The foot of a walking robot hangs on a cross that lets it pitch and roll. Your part links that cross to the foot plate. Datum: the cross's centre, x sideways, y back, z up.

The cross is 36 mm long in y over its washers and turns on a 10 mm pin in needle bushes, 14 × 10. The shin's fork holds its other axis: lugs of radius 11 that reach x = ±30. The foot rolls 20° each way and pitches from 35° toes up to 45° toes down.

Two push rods act on one 8 mm pin along x, at y = 36, z = −6. Their ball ends, 13 wide, sit at x = ±27. Each pushes or pulls with 2,530 N at peak when the foot is level, and some 30% more at the ends of the pitch. With the toes fully down the rods lean back 11° from the shin.

The foot plate has a recess 2 deep with its floor at z = −32, x = ±22.05 and y = −34.05 to 57.05 and corners of radius 4.5, and M5 threads at (±16, −23) and (±15, 51). Peak pitching torque is 173 N m, peak rolling torque 130 N m. With a full load in its hands the robot weighs 83 kg. Some dust and knocks; 100 pieces a year.

The rods' force and the robot's weight meet in a space a few centimetres high, so the piece is milled from solid 7075-T6.

An 8 mm plate fills the recess, whose edges take the side loads. Its top lies at z = −24. At 20° of roll the fork's corner comes down to 30 × sin 20° + 11 × cos 20° = 20.6 mm, which leaves at least 3.4.

Two lugs stand 36.4 apart, so the cross has 0.4 of end play. Each is 11.8 thick and holds a bush in front of a 1.3 mm shoulder. At the ends of the pitch, with 814 N of weight, a lug carries (2 × 1.3 × 2,530 + 814) / 2 = 3.7 kN across the roll axis at most.

With the toes 45° down the rods pull at 45 + 11 = 56° to the foot's upright. They then press the cross along y on the front lug alone, with 2 × 1.3 × 2,530 × sin 56° = 5.5 kN, 24 mm above the plate. That bends the lug's foot to 5,450 × 24 / (19 × 11.8² / 6) = 297 MPa. A sharp inner corner there would at least double the stress, past the 460 MPa or so at which the alloy yields. So each lug has a 4 mm radius at its inner foot, and the peak is about 1.3 × 297 = 390 MPa. The radius reaches in to y = ±14.2, which the fork's lugs, 11 to each side, don't touch.

Two ears hold the rod pin close to the balls. Bosses 2 mm high keep a tilted rod end clear of the ear.

The screw rows are 74 apart, so 173 N m puts 173 / 0.074 / 2 = 1.2 kN on each M5. Roll loads them more: sideways they are some 31 apart, so 130 N m puts 130 / 0.031 / 2 = 2.1 kN on each. A tightened M5 of class 8.8 clamps with some 7 kN, so they hold.

The part in build123d (millimetres):

```python
"""Ankle base."""

import math
from typing import NamedTuple
from build123d import *

def both(*spots):
    """The spots and their mirror images in the first coordinate."""
    return [(way * u, v) for u, v in spots for way in (1, -1)]


Thread = NamedTuple("Thread", [(name, float) for name in ("pitch", "clear", "head", "sink", "key")])
M = {2: Thread(0.4, 2.4, 3.8, 4.4, 1.5), 3: Thread(0.5, 3.4, 5.5, 6.2, 2.5), 4: Thread(0.7, 4.5, 7, 7.5, 3), 5: Thread(0.8, 5.5, 8.5, 9.5, 4),
     6: Thread(1, 6.6, 10, 11, 5), 8: Thread(1.25, 9, 13, 15, 6)}
LEAD = 0.5  # lead-in chamfer of the bushes' seats
ANKLE_Z = 60


def facing(origin, normal, pin):
    """A plane at origin, with its z along normal and its x along pin."""
    return Plane(origin, pin, normal)


X, Y, Z = Vector(1, 0, 0), Vector(0, 1, 0), Vector(0, 0, 1)
NEEDLE_SEAT = 13.97
CROSS_ARM = 17
THRUST = (10.2, 16, 1)
CROSS_END_PLAY = 0.4  # of a cross and its two washers between a pair of lugs
LUG_X = (CROSS_ARM + THRUST[2] + CROSS_END_PLAY / 2, 30)
LUG_R = 9.5
LUG_ROOT = 4  # radius at each lug's inner foot, where the cross's push along y bends it most
NEEDLE = (10.03, 14, 10)
PIVOT_D = 10
BALL_PIN = 8
EAR_X, EAR_R, EAR_ROOT, EAR = (LUG_R, 20.5), 8, 4.5, {"S": (36, -6), "M": (-48, -6)}  # EAR: y and z of the rods' pin from the cross; "S" is the ankle's, "M" is not used here
EAR_BOSS = (12, 2)  # keeps a tilted eye clear of the ear
FOOT_T, TREAD_T, BASE_T, BASE_SINK = 22, 8, 8, 2
BASE_SIZE, BASE_SCREWS = ((-22, 22), (-34, 57)), both((16, -23), (15, 51))
DOWN = (Align.CENTER, Align.CENTER, Align.MAX)
CENTRE = [(0, 0)]


def holes(plane, spots, d, depth, mode=Mode.SUBTRACT):
    """Round holes from a plane inward, against its normal."""
    with Locations([plane.location * Pos(*spot) for spot in spots]):
        Cylinder(d / 2, depth, align=DOWN, mode=mode)


def posts(plane, spots, d, depth):
    holes(plane, spots, d, depth, Mode.ADD)


def lead_in(plane, d, spots=CENTRE):
    with Locations([plane.location * Pos(*spot) for spot in spots]):
        Cone(d / 2 - LEAD, d / 2 + LEAD, 2 * LEAD, align=DOWN, mode=Mode.SUBTRACT)


def side_plane(x):
    """Sketches on it are in (y, z), and are extruded toward +x."""
    return Plane.YZ.offset(x)


def front_plane(y):
    """Sketches on it are in (x, z); its normal points to -y."""
    return Plane.XZ.offset(-y)


def upright(wire):
    face = Face(wire)
    return face if face.normal_at().Z > 0 else -face


def outline(*corners):
    """A face through corners; a third number rounds that corner."""
    face = upright(Wire.make_polygon([corner[:2] for corner in corners]))
    for u, v, *radius in corners:
        if radius:
            face = face.fillet_2d(radius[0], [min(face.vertices(), key=lambda p: math.hypot(p.X - u, p.Y - v))])
    return face if face.normal_at().Z > 0 else -face


def mirrored(*corners):
    """The corners of one half, and those of the other."""
    return [*corners, *((-u, *rest) for u, *rest in reversed(corners) if u)]


def across(face, x=(-200, 200), mode=Mode.SUBTRACT):
    """Runs a side view through the piece, between two values of x."""
    extrude(side_plane(min(x)) * face, abs(x[1] - x[0]), dir=X, mode=mode)


def through(face, y=(-200, 200), mode=Mode.SUBTRACT):
    """Runs a front view through the piece, between two values of y."""
    extrude(front_plane(min(y)) * face, abs(y[1] - y[0]), dir=Y, mode=mode)


def raised(face, z, mode=Mode.ADD):
    """Runs a plan through the piece, between two heights."""
    extrude(Plane.XY.offset(min(z)) * face, abs(z[1] - z[0]), dir=Z, mode=mode)


def keyhole(r, *corners, at=CENTRE, blend=6):
    """A face of discs and a stem through the corners, rounded for the cutter where they meet."""
    with BuildSketch() as sketch:
        with Locations(at):
            Circle(r)
        add(outline(*corners))
        face, nooks = sketch.face(), []
        for vertex in face.vertices():
            p = Vector(vertex)
            ways = [e.tangent_at(t) * way for e in face.edges() for t, way in ((0, 1), (1, -1)) if (e.position_at(t) - p).length < 1e-4]
            if (ways[0] + ways[1]).length > 0.1 and not face.is_inside(p + (ways[0] + ways[1]).normalized() * 0.2):
                nooks.append(vertex)
        if nooks:
            fillet(nooks, blend)
    return sketch.face()


def oblong(u, v, r=0):
    """A rectangle between two values on each axis, with round corners."""
    return outline(*((a, b, *[r] * bool(r)) for a, b in ((u[0], v[0]), (u[1], v[0]), (u[1], v[1]), (u[0], v[1]))))


def needle_seats(centre, way):
    """Seats of the two needle bushes in which a cross turns, each with a shoulder that also backs a thrust washer."""
    for out in (way, -way):
        mouth = facing(centre + out * LUG_X[1], out, Z)
        holes(mouth, CENTRE, NEEDLE_SEAT, NEEDLE[2] + LEAD)
        holes(mouth, CENTRE, PIVOT_D + 1, LUG_X[1] - LUG_X[0])
        lead_in(mouth, NEEDLE_SEAT)


def roll_lugs(floor, ear):
    """The two lugs in which a cross rolls, and the two ears for the rods' pin."""
    (y, z), way = ear, math.copysign(1, ear[0])
    near, far = y - way * EAR_R, y + way * EAR_R
    toe, half, corner = near - way * (EAR_ROOT + 0.5), EAR_X[1] - EAR_BOSS[1], LUG_R * math.tan(math.pi / 8)
    through(outline(*mirrored((LUG_R, floor), (LUG_R, corner), (corner, LUG_R, 6))), (-LUG_X[1], LUG_X[1]), Mode.ADD)
    across(oblong((-LUG_X[0], LUG_X[0]), (floor, 20), LUG_ROOT), (-LUG_R, LUG_R))  # room for the cross
    across(keyhole(EAR_R, (toe, floor), (toe, floor - 1), (far, floor - 1), (far, z), (near, z), (near, floor, EAR_ROOT), at=[ear]), (-half, half), Mode.ADD)
    posts(side_plane(EAR_X[1]), [ear], EAR_BOSS[0], 2 * EAR_X[1])
    through(oblong((-EAR_X[0], EAR_X[0]), (floor, 20), EAR_ROOT), (way * LUG_X[1], far))
    needle_seats(Vector(), Y)
    holes(side_plane(EAR_X[1]), [ear], BALL_PIN, 2 * EAR_X[1])


low = TREAD_T + FOOT_T - BASE_SINK - ANKLE_Z
with BuildPart() as base:
    raised(oblong(*BASE_SIZE, 4.5), (low, low + BASE_T))
    roll_lugs(low + BASE_T, EAR["S"])
    holes(Plane.XY.offset(low + BASE_T), BASE_SCREWS, M[5].clear, BASE_T)

result = base.part
```
